Oil mist must be kept out of a small electronics box by a seal under its flat lid. The box has a pocket 23 × 42 mm with 3.5 mm corner radii, and around its mouth a rebate 1.6 mm wide and 0.8 mm deep, measured from the face on which the lid bears metal to metal. The lid is opened only for repairs, the temperature stays between 5 and 45 °C, and 400 boxes are built a year.

The rebate sets the outline: 26.2 × 45.2 mm outside, 23 × 42 mm inside. What is left to choose is thickness and rubber.

Sheet 1 mm thick stands 0.2 mm out of the 0.8 mm rebate. When the lid meets the metal, the gasket is squeezed by 0.2 / 1 = 20 %, and the screws can't crush it further.

Nitrile rubber withstands oil and this temperature range. A flat frame can be cut from sheet in one piece, so there is no joint to leak and no mould to pay for.

CAD program (CadQuery, mm):

```python
"""Lid gasket, with its underside at z = 0. The origin is the middle of the box; the pocket's middle lies 1 mm from it, toward -X."""

import cadquery as cq

GASKET_T = 1
GASKET_W = 1.6
POCKET_X = -1
POCKET_W = 23
POCKET_L = 42
POCKET_R = 3.5

seat = (
    cq.Workplane("XY")
    .center(POCKET_X, 0)
    .rect(POCKET_W + 2 * GASKET_W, POCKET_L + 2 * GASKET_W)
    .extrude(GASKET_T)
    .edges("|Z")
    .fillet(POCKET_R + GASKET_W)
)

pocket = (
    cq.Workplane("XY")
    .center(POCKET_X, 0)
    .rect(POCKET_W, POCKET_L)
    .extrude(GASKET_T)
    .edges("|Z")
    .fillet(POCKET_R)
)

gasket = seat.cut(pocket)

result = gasket
```
